- Sliding channel on the left of a breaker cradle. The racking drive moves it 54 mm, and the breaker's rail slides a further 180 mm inside it.
- Datum, breaker connected: x inward from the side plate, y rearward from its front edge, z up from the rail's middle.
- Fixed guides at z ±20.1, y 0 to 246; their lips stand at x 9.7.
- Rail: 6 thick, 33.6 high, put in from the front.
- Drive plate, 24 x 35, across the channel's inward side at y 205; it brings 500 N along y.
- Fixed stop: 4 mm dog at x 5.5, y 160, reaching down to z 17.2. It ends the 54 mm travel.
- Lock roller, 6 mm, at y 92: it travels with the channel and drops through its underside to free the rail.
- A 5 mm pin at y 48, z 13.5 stops the rail.
- Drawn out, 170 N of breaker weight may act 150 mm ahead of the guides.
- Greased, indoors; 3,000 a year.

Between side plate and lips there are 9.7 mm for a channel with a 6 mm rail in it. The section is 9.3 x 40 with 3 mm walls, which leaves 6.3 x 34 inside: 0.3 mm of play across the rail and 0.4 in height.

Folded 3 mm strip with a 3 mm inside radius would have only 3.3 mm of straight flange, because the outer radius takes 6 of the 9.3. So the channel is milled from S235 flat, with square corners that run properly on guides and rail.

The upper flange has a gap of 58 mm, for 54 of travel and the 4 mm dog. The lower one has a 6.2 mm gap for the roller. The rail's stop pin is pressed into a 5 mm hole in the web.

Weight hardly matters: 170 N x 150 mm = 25.5 N m gives 27 MPa even on the 960 mm³ left at the roller's gap. The channel is 274 long and is zinc plated once the drive plate is welded on. The upper gap runs from y 158 to 216 and leaves the plate only 1 mm of flange edge there, so the seam on the lower edge must run the plate's full 24 mm and is reckoned to carry the 500 N alone. They act 17.5 mm above it: 8,750 N mm on a 1.5 mm throat (1.5 x 24² / 6 = 144 mm³) gives 61 MPa of bending, with 14 MPa of shear, which S235 bears easily.

CAD program (FreeCAD, mm):

```python
"""Left channel, drawn as the right one and mirrored at the end. x = 0 is the breaker's middle. As drawn, the side plate's inner face is at x = 162 and the brief's x is 162 - x; in the mirrored result it is at x = -162 and the brief's x is x + 162. y and z are the brief's."""

import FreeCAD as App
import Part
from FreeCAD import Vector

PLATE = 3
MID_Z = 163
SIDE_X = 165
INNER_X = SIDE_X - PLATE
CHANNEL_H, CHANNEL_Y = 40, (12, 286)
GUIDE_X = 150
CHANNEL_X = 152.6
RACKING = 54
CHANNEL_STOP_Y = 160
RAIL_STOP = (48, MID_Z + 13.5)
LOCK_Y = 92
LOCK_D = 6


def box(x0, x1, y0, y1, z0, z1):
    return Part.makeBox(x1 - x0, y1 - y0, z1 - z0, Vector(x0, y0, z0))


def make_right_channel():
    half, web = CHANNEL_H / 2, INNER_X - 0.1 - PLATE
    lock_w = LOCK_D + 0.2
    channel = box(CHANNEL_X, web + PLATE, *CHANNEL_Y, -half, half)
    inside = box(GUIDE_X, web, *CHANNEL_Y, PLATE - half, half - PLATE)
    stop_slot = box(GUIDE_X, web, CHANNEL_STOP_Y - 2, CHANNEL_STOP_Y + 2 + RACKING, half - PLATE, half)
    lock_slot = box(GUIDE_X, web, LOCK_Y - lock_w / 2, LOCK_Y + lock_w / 2, -half - 4, -half + 4)
    rail_hole = Part.makeCylinder(
        5 / 2, INNER_X - GUIDE_X, Vector(GUIDE_X, RAIL_STOP[0], RAIL_STOP[1] - MID_Z), Vector(1, 0, 0)
    )
    for tool in (inside, stop_slot, lock_slot, rail_hole):
        channel = channel.cut(tool)
    return channel.removeSplitter()


piece = make_right_channel()

result = piece.mirror(Vector(0, 0, 0), Vector(1, 0, 0))
Part.show(result)
```
